Each end of a 40 mm air cylinder's piston needs a head that plugs into the carriage core. Take the core's end face as datum. Its bore is 20 mm, 24 mm deep, with a level 4 mm cross pin at 15 mm. The cylinder bore has a flat 19 mm above the axis, where a steel band runs.

The head carries a lip seal (30 mm root, 6.6 mm long), a wear ring (16 mm wide, 1.5 mm thick, 39.8 mm outside) and a 6 x 12 mm switch magnet close to the barrel's side. In its mouth sit a floating cushion seal, 21 mm across and 5 mm long, and a retaining ring, 24 mm across and 3 mm thick. At the stop a rubber bumper meets it 32 mm out, and a 14 mm spigot reaches 4 mm past the datum into the core. Cushion air peaks at 27 bar around the spigot, 3.0 kN on the face between 14 and 40 mm. Make 2,000 a year.

Nearly everything here is round, so I turn it from 6061-T6 in two chuckings and mill only the flats, pin hole and magnet hole.

Air pressure always pushes the head onto the core, so a shoulder takes the 3.0 kN and the pin has only drag to hold. The 19.92 mm tail slides into the core. The head is 32 mm long to meet the bumper, and 38.8 mm across, so it stays 0.6 mm clear of the bore and leaves the guiding to the wear ring. A flat at 18.4 mm clears the band, and matching flats in both grooves stop seal and ring from turning.

From the face inwards, the mouth steps from 24 mm for the retainer to 22 mm for the floating seal, then to a 16 mm pocket 38 mm deep, 2 mm more than the spigot needs. The magnet hole opens at the shoulder, 14.2 mm off the axis. Only 1.15 mm of metal is left between it and the wear-ring groove, the thinnest wall in the piece.

CAD program (CadQuery, mm):

```python
"""Piston end. The shoulder is y = 0; the head points to -y."""

import math
import cadquery as cq

BORE_R = 20
FLAT = 1  # the inner band lies as a chord this far inside the bore
POINT = 140  # angle of the drills' points
CORE_BORE = 20
HEAD_R, HEAD_L = 19.4, 32
TAIL_D, TAIL_L = CORE_BORE - 0.08, 22
PIN_Y = 15  # cross pin in the tail
SPRING_PIN_D = 4
SEAL_ROOT_R, SEAL_GROOVE = 15, (22, 29)  # from the shoulder
WEAR_ROOT_R, WEAR_GROOVE = 18.4, (3, 19.2)
POCKET_D, POCKET_DEPTH = 16, 38  # takes the cushion spigot
CUSHION_D = 22
CUSHION_GROOVE = (23.2, 29)
RETAINER_D = 24
RETAINER_T = HEAD_L - CUSHION_GROOVE[1]
MAGNET_X = 14.2
MAGNET_HOLE = 6.1
MAGNET_DEPTH = 12.2
EDGE = 0.5  # lead-in chamfers


def point_length(d):
    return d / 2 / math.tan(math.radians(POINT / 2))


def stepped_hole(*steps):
    """A hole up +y through steps of (diameter, depth), which ends in the drill's point."""
    corners, top = [(0, 0)], 0
    for d, depth in steps:
        corners += [(d / 2, top), (d / 2, depth)]
        top = depth
    corners.append((0, top + point_length(steps[-1][0])))
    return cq.Workplane("XY").polyline(corners).close().revolve(360, (0, 0, 0), (0, 1, 0))


rows = [(-HEAD_L, HEAD_R - EDGE), (EDGE - HEAD_L, HEAD_R)]
for root, (near, far) in ((SEAL_ROOT_R, SEAL_GROOVE), (WEAR_ROOT_R, WEAR_GROOVE)):
    rows += [(-far, HEAD_R), (-far, root), (-near, root), (-near, HEAD_R)]
end = (
    cq.Workplane("XY")
    .polyline(
        [(0, -HEAD_L)]
        + [(r, y) for y, r in rows]
        + [(HEAD_R, 0), (TAIL_D / 2, 0), (TAIL_D / 2, TAIL_L - 1), (TAIL_D / 2 - 1, TAIL_L), (0, TAIL_L)]
    )
    .close()
    .revolve(360, (0, 0, 0), (0, 1, 0))
)

# flats under the inner band, which also key the seal and the wear ring
for radius, (near, far) in ((HEAD_R, (0, HEAD_L)), (SEAL_ROOT_R, SEAL_GROOVE), (WEAR_ROOT_R, WEAR_GROOVE)):
    end = end.cut(
        cq.Workplane("XY")
        .box(2 * BORE_R, far - near, BORE_R, centered=(True, False, False))
        .translate((0, -far, radius - FLAT))
    )

pocket = stepped_hole(
    (RETAINER_D, RETAINER_T), (CUSHION_D, HEAD_L - CUSHION_GROOVE[0]), (POCKET_D, POCKET_DEPTH)
).translate((0, -HEAD_L, 0))
pin_hole = cq.Workplane("YZ").center(PIN_Y, 0).circle(SPRING_PIN_D / 2).extrude(TAIL_D, both=True)
magnet_hole = cq.Workplane("XZ").center(MAGNET_X, 0).circle(MAGNET_HOLE / 2).extrude(MAGNET_DEPTH)

result = end.cut(pocket).cut(pin_hole).cut(magnet_hole)
```
